We need the bottom panel of a glued plywood cabinet. A shallow drawer carrying up to 10 N slides on it, front to back.

Take x forward from the rear edge of the end panels and y from the near end's outer face (mm). All neighbours are 3 thick.
- End panels: inner faces y 3 and 404; slots 25 long at x 37.5, 112.5, 187.5.
- Back panel: x 5 to 8; slots 40 long at y 63.5, 203.5, 343.5.
- Plan pocket wall: x -2 to 1, slots in line with the back's. Folded plans stand on edge between it and the back and need something to rest on.
- Two deck supports, centred y 136 and 271, take a hand's 50 N on the deck down to the table, on feet 25 long that pass through this panel at x 37.5, 112.5, 187.5.

The drawer's front face shuts at x 225; stay behind x 230. Indoor use. Yearly need: 3,000.

The drawer needs a flat, smooth track and the neighbours need slots and tabs, so this is one laser-cut panel of 3 mm plywood. Three 25 mm tabs at each end enter the end panels and carry the load in bearing.

The plans need a floor outside the back. The three rear tabs are therefore 10 mm long instead of 3: they pass through the back, cross the 4 mm pocket and end flush with the outside of its wall. That saves a separate floor piece and ties the wall on.

Six slots, 0.25 mm over the feet each way, let the deck supports through to the table, so a hand's weight on the deck doesn't bend this panel.

The front edge is at x 226 on two horns 16 mm wide. Between them it is cut back 20 mm with 10 mm corner radii, which still leaves 5.9 mm of wood in front of the foremost slots.

The part in CadQuery (millimetres):

```python
"""Bottom."""

import cadquery as cq

T = 3  # plywood
PLAY = 0.25  # of a tab in its slot, which then takes a sheet 8% over its thickness
DRAWER_PLAY = 1  # each side
LENGTH = 407
TOP_W = 225
MID_X, MID_Y, FAR_Y = TOP_W / 2, LENGTH / 2, LENGTH - T
BACK_X = 5
INNER_X = BACK_X + T
TAB, TAB_PITCH = 25, 75
FLOOR_TABS = [MID_X + i * TAB_PITCH for i in (-1, 0, 1)]
REAR_TAB, REAR_TABS = 40, [MID_Y + i * 140 for i in (-1, 0, 1)]  # tabs in the back
BOTTOM_FRONT, BOTTOM_HORN = 226, 16
BOTTOM_RECESS = (20, 10)  # depth and radius, under the drawer
BASE = dict(length=FAR_Y - T - 2 * DRAWER_PLAY, reach=TOP_W - INNER_X, height=35.5, finger=15, tab=50, tabs=(-151.5, 0, 151.5))
CHANNEL = T + 3
BAY = dict(BASE, length=(BASE["length"] - 2 * CHANNEL) / 3, tabs=(0,))
BAYS = [i * (BAY["length"] + CHANNEL) for i in (-1, 0, 1)]
CHANNELS = [y / 2 for y in (BAYS[0], BAYS[-1])]
SUPPORT_Y = [MID_Y + y - T / 2 for y in CHANNELS]
HOLDER_GAP = 4
HOLDER_X = BACK_X - HOLDER_GAP - T


def tabs(centres, length, *faces, upright=False, deep=T, play=0):
    """A row of tabs through each mating sheet, which lies from a face to that face + deep."""
    points = [(f + deep / 2, c) if upright else (c, f + deep / 2) for c in centres for f in faces]
    size = (deep + play, length + play) if upright else (length + play, deep + play)
    return cq.Workplane("XY").pushPoints(points).rect(*size).extrude(T)


def slots(centres, length, *faces):
    """The slots, or at an edge the notches, that take such tabs."""
    return tabs(centres, length, *faces, play=PLAY)


def recess(at, width, depth, radius):
    """A round-cornered finger recess in an edge."""
    return cq.Workplane("XY").center(*at).rect(2 * depth, width).extrude(T).edges("|Z").fillet(radius)


result = (
    cq.Workplane("XY")
    .moveTo(INNER_X, T)
    .lineTo(BOTTOM_FRONT, T)
    .lineTo(BOTTOM_FRONT, FAR_Y)
    .lineTo(INNER_X, FAR_Y)
    .close()
    .extrude(T)
    .cut(recess((BOTTOM_FRONT, MID_Y), FAR_Y - T - 2 * BOTTOM_HORN, *BOTTOM_RECESS))
    .union(tabs(FLOOR_TABS, TAB, 0, FAR_Y))
    .union(tabs(REAR_TABS, REAR_TAB, HOLDER_X, upright=True, deep=INNER_X - HOLDER_X))  # through back and holder wall
    .cut(slots(FLOOR_TABS, TAB, *SUPPORT_Y))
)
```
